A tracked sprayer's hull has a longitudinal member inside each side wall. It ties the track's load to the pivots of a lifting mower deck. Measure from its rear end, its underside and the wall's inner face.
- It fills the 555 mm between a motor plate and the front cross member.
- Two 25.4 mm square struts stand under it, centred 24 and 304 along and 12.7 from the wall. Together they bring 1,000 N upwards and 97 N m about the member's length.
- Pivot pins of 11.95 mm cross it at 165 and 485 along, 38.1 up. Each carries up to 1,700 N, acting 50.7 from the wall.
- The levers' outer faces run 46.7 from the wall; keep 8 mm free beside them.
- A window in the wall begins 82 up.
- Outdoor use; 600 a year.

The pins hang their load beyond the member, so they need two supports well apart. A rectangular tube gives both in one piece: 38.1 x 76.2 mm with a 3 mm wall, in S235, sawn to 555. It stays under the window and leaves 8.6 mm beside the levers.

Each pin passes through both upright walls, whose middles are 35.1 apart. The inner wall takes 1,700 x 49.2 / 35.1 = 2,380 N, which is 66 MPa of bearing pressure. The holes are 12.2 mm, at mid-height, and drilled in a jig so that the left and right pivots line up.

The wall thickness comes from the struts. The track's load acts outside the wall, so the struts' inner sides pull down on the tube's floor between its upright walls and bend it. That stress falls with the square of the thickness: a 1.9 mm floor would see 2.5 times as much.

The model, in FreeCAD:

```python
"""Frame rail, along z from its rear end.

x (across) and y (upright) start at the middle of the section, 19.05 from the wall's inner face and 38.1 above the underside.
The constants with Y in their names are measured forward from the hull's rear; the rail begins at RAIL_Y0.
"""

import FreeCAD as App
import Part
from FreeCAD import Vector

X = Vector(1, 0, 0)
T_NOSE = 1.9
RAIL_TUBE = (38.1, 76.2, 3, 5)  # the wall struts stand under its floor
FRONT_TUBE = (*RAIL_TUBE[:2], 1.9, 4)
RAIL_Y0 = 335
NOSE_Y1 = 930
RAIL_Y1 = NOSE_Y1 - T_NOSE - FRONT_TUBE[0]
PIVOT_Y = (500, 820)
PIN_HOLE = 12.2


def rounded_bar(wide, high, r, length):
    """A bar along z, centred on the section, with its long edges rounded."""
    bar = Part.makeBox(wide, high, length, Vector(-wide / 2, -high / 2, 0))
    long_edges = [e for e in bar.Edges if abs(e.CenterOfMass.z - length / 2) < 1e-3]
    return bar.makeFillet(r, long_edges)


length = RAIL_Y1 - RAIL_Y0

wide, high, wall, r = RAIL_TUBE
part = rounded_bar(wide, high, r, length)
part = part.cut(rounded_bar(wide - 2 * wall, high - 2 * wall, r - wall, length))
for y in PIVOT_Y:
    part = part.cut(Part.makeCylinder(PIN_HOLE / 2, 2 * wide, Vector(-wide, 0, y - RAIL_Y0), X))

result = part
Part.show(result)
```
